Between the head and chest of a humanoid robot, this cover closes the top of the torso and forms the visible neck.

Datum: floor under the drive axle; y rearward, z up.
- Chest top: a plane through y = -8, z = 1215, rising 33° to the rear, with an opening 160 mm wide and about 200 mm long to be covered.
- A trim ring, 218 x 261 mm outside, will hide the edge.
- Steel neck plate: top at z = 1282.5, centre y = -35, 92 mm across, with four M5 threads on a 70 mm circle and a 25 mm cable bore. The head's bracket is bolted down on it through this part.
- Head shell: a 122 mm round opening surrounds the neck.
- Weight of the head: 1.5 kg. Drinks may be spilled on it.
- 200 a year, painted.

Neck and shoulder plate should be one piece, so that a spilled drink runs off and not into the torso. Vacuum forming gives that in one pull over a raised tool, with 4 mm ABS sheet thinning to about 2.5 mm.

The neck stands upright although the plate slopes by 33°, so the tool pulls straight up. The neck is 112 mm across at its top and widens downward by 3° a side to release, inside the head's 122 mm opening. The plate is about 210 x 253 mm, which covers the chest opening by more than 20 mm all round and stays under the trim. A low swell, rising about 3 mm above the plate in front of the neck and beside it, and about 3.6 mm behind, stiffens it and leads into the neck.

The flat top is clamped between neck plate and head bracket, so the screws squeeze the plastic and do not bend it. It has a 25 mm cable hole and four 5.5 mm holes.

CAD program (build123d, mm):

```python
"""Neck collar."""

import math
from itertools import accumulate
from build123d import *

COVER_WALL = 2.5
CLEAR = {3: 3.4, 4: 4.5, 5: 5.5, 6: 6.6, 8: 9}  # ISO 273 medium clearance holes
NECK_SLOPE = 33
YOKE_AT = Location((0, -8, 1215), (NECK_SLOPE, 0, 0))
COLLAR_OUTLINE = ((0, 122), (53, 108), (91, 64), (105, 3), (100, -41), (86, -85), (65, -117), (37, -128), (0, -131))
COLLAR_SHEET = (260, 320)
COLLAR_SWELL = ((-1, -5, 96, 115), (7, -33, 52, 66))
NECK_Y = -35
NECK_D = 112
NECK_DRAFT = 3
NECK_TOP = 1285
NECK_PCD = 70
NECK_BORE = 25
SHOULDER_Z = 1100
NECK_SCREWS = [(spot.position.X, NECK_Y + spot.position.Y) for spot in PolarLocations(NECK_PCD / 2, 4, 45)]
UP = (0, 0, 1)
DOWN = (0, 0, -1)


def mirrored_outline(half, plane=Plane.XY, grow=0, steps_of=None):
    """A closed curve through points that run down one side from the top, and their mirror images."""
    both = lambda side: [Vector(x, y) for x, y in side] + [Vector(-x, y) for x, y in side[-2:0:-1]]
    points, spacing = both(half), both(steps_of or half)
    steps = [(b - a).length for a, b in zip(spacing, spacing[1:] + spacing[:1])]
    chords = [(b - a) / step for a, b, step in zip(points, points[1:] + points[:1], steps)]
    ways = chords
    for _ in range(20):  # tangents that leave the curvature unbroken
        ways = [((chords[k - 1] * 3 - ways[k - 1]) * steps[k] + (chords[k] * 3 - ways[k + 1 - len(ways)]) * steps[k - 1]) / (2 * steps[k - 1] + 2 * steps[k]) for k in range(len(ways))]
    curve = Edge.make_spline(points, ways, periodic=True, parameters=[0, *accumulate(steps)], scale=False)
    if grow:
        curve = Edge.make_spline([curve @ (k / 60) + Vector(0, 0, grow).cross(curve % (k / 60)) for k in range(60)], periodic=True)
    return Wire([curve]).moved(plane.location)


def peg(start, way, length, d, draft=0):
    """A round peg, d across at its start, that widens by its draft."""
    plane = Plane(start, z_dir=way)
    if not draft:
        return Solid.make_cylinder(d / 2, length, plane)
    return Solid.make_cone(d / 2, d / 2 + length * math.tan(math.radians(draft)), length, plane)


def collar_body(wall=0):
    """The collar's plate, its swell and the neck as a solid mound; with a wall, the room under them."""
    with BuildPart() as body:
        for height, along, half_width, half_length in COLLAR_SWELL:
            with BuildSketch(Plane(YOKE_AT).offset(height - wall)):
                with Locations((0, along)):
                    Ellipse(half_width, half_length)
        loft()
        with BuildSketch(Plane(YOKE_AT).offset(COVER_WALL - wall)):
            Rectangle(*COLLAR_SHEET)
        extrude(amount=220, dir=DOWN)
        add(peg((0, NECK_Y, NECK_TOP - wall), DOWN, 140, NECK_D - 2 * wall, NECK_DRAFT))
        fillet(body.edges().filter_by(GeomType.CIRCLE).sort_by(Axis.Z)[-1], 4 - wall)
        neck = body.faces().filter_by(GeomType.CONE)[0]
        fillet(neck.edges().filter_by(lambda edge: edge.geom_type not in (GeomType.CIRCLE, GeomType.LINE)), COVER_WALL + wall)
    return body.part


def collar_outline():
    """As seen from above."""
    return Face(mirrored_outline([(x, (YOKE_AT * Pos(x, along)).position.Y) for x, along in COLLAR_OUTLINE], steps_of=COLLAR_OUTLINE))


def holes(*patterns):
    """A sketch of round holes, from pairs of diameter and places."""
    with BuildSketch() as sketch:
        for d, places in patterns:
            with Locations(*places):
                Circle(d / 2)
    return sketch.sketch


with BuildPart() as collar:
    extrude(Pos(0, 0, SHOULDER_Z) * collar_outline(), amount=200, dir=UP)
    add(collar_body(), mode=Mode.INTERSECT)
    add(collar_body(COVER_WALL), mode=Mode.SUBTRACT)
    extrude(Plane.XY.offset(NECK_TOP) * holes((NECK_BORE, [(0, NECK_Y)]), (CLEAR[5], NECK_SCREWS)), amount=-COVER_WALL, mode=Mode.SUBTRACT)

result = collar.part
```
